A soft-serve freezer's beater needs its central shaft, 200 a year. Take the front face of the freezing barrel as zero and measure rearward. In front, the shaft runs in a 12 mm plastic bore from -6 to 6 mm and should have 1 mm of free movement forward. Discs that carry an auger are welded to it between 14 and 244 mm. At 247 mm a rubber face seal, made for a 20 mm shaft, needs a shoulder to push against. Behind it a reducer's socket drives the shaft: 20.1 mm round from 294 mm, then with flats 14.1 mm apart from 301 to 331.5 mm. The drive gives 38 N m at 166 rpm, and 70 N m at its peak. The shaft is drawn out forward for washing every day, and it touches food.

Welding discs and auger to the shaft will bend it, so the order of work shapes the part. It is turned from stainless 304 bar with centre holes in both ends and a little stock on the journals. After welding and straightening, the journals are ground between those centres. Plain ends would leave the grinder no common axis to true the journals to, so each end has a centre hole of 60°, 2.5 mm opened to 5.3 mm and 5.5 mm deep. The front one fills with ice cream, so the daily wash needs a thin brush for it.

The body is 25 mm thick, which gives the discs a stiff core and leaves a 2.5 mm shoulder at 247 mm for the seal. Behind the body the shaft only gets smaller, so it draws out forward.

The front journal is 11.8 mm. Its end at -5 and its shoulder at 7 mm both leave the 1 mm of movement. At the rear, 20 mm runs to 331 mm, with two flats 14 mm apart over the last 30. Counting only the 14 x 20 mm ellipse that fits within them, the peak of 70 N m gives 16 x 70,000 / (π x 20 x 14²) = 91 MPa. Annealed 304 yields in shear at about 0.577 x 205 = 118 MPa, so the flats hold.

The part in build123d (millimetres):

```python
"""Beater shaft."""

from build123d import *

SEAL_AT = 247
FLATS_L = 30
DRIVE_FLATS = 14
BEATER_D = 25
CENTRE = (5.3, 0), (2.5, 2.425), (2.5, 5.5), (0, 5.5)  # the 60° centre hole in each end, as (diameter, depth): the journals are ground between them
SIDES = (-1, 1)


def steps(start, *lands, edge=0.5, bore=False):
    """A turned outline as (diameter, z) from lands (diameter, end z), with a lead-in chamfer on every outer corner."""
    way, points = (-1 if bore else 1), []
    for k, (d, end) in enumerate(lands):
        before, after = (way * (d - lands[n][0]) > 3 * edge if 0 <= n < len(lands) else True for n in (k - 1, k + 1))
        points += [(d - 2 * way * edge, start), (d, start + edge)] if before and d else [(d, start)]
        points += [(d, end - edge), (d - 2 * way * edge, end)] if after and d else [(d, end)]
        start = end
    return points


BEATER_LANDS = (11.8, 7), (BEATER_D, SEAL_AT), (20, 331)
BEATER_SHAFT = steps(-5, *BEATER_LANDS), [*((d, z - 5) for d, z in CENTRE), *((d, BEATER_LANDS[-1][1] - z) for d, z in CENTRE[::-1])], []


def block(x, y, z, mode=Mode.ADD):
    with Locations((sum(x) / 2, sum(y) / 2, sum(z) / 2)):
        Box(x[1] - x[0], y[1] - y[0], z[1] - z[0], mode=mode)


def turn(outside, bore=(), grooves=()):
    """Revolves a turned outline about z."""
    points = [*outside, *(bore or [(0, outside[0][1]), (0, outside[-1][1])])[::-1]]
    points = [p for p, q in zip(points, points[1:] + points[:1]) if p != q]
    with BuildSketch() as section:
        Polygon(*[(d / 2, z) for d, z in points if d or (0, z) in solid_ends(outside, bore)], align=None)
        for d, z, width in grooves:
            with Locations((d / 2 + 5, z)):
                Rectangle(10, width, mode=Mode.SUBTRACT)
    revolve(Plane.XZ * section.sketch, Axis.Z)


def solid_ends(outside, bore):
    """Where the axis of a turned piece enters and leaves the material."""
    on_axis = [z for d, z in bore if not d] if bore else [outside[0][1], outside[-1][1]]
    return [(0, min(on_axis)), (0, max(on_axis))] if on_axis else []


with BuildPart() as shaft:
    turn(*BEATER_SHAFT)
    for i in SIDES:
        block(sorted((i * DRIVE_FLATS / 2, i * 12)), (-12, 12), (BEATER_SHAFT[0][-1][1] - FLATS_L, BEATER_SHAFT[0][-1][1]), Mode.SUBTRACT)

result = shaft.part
```
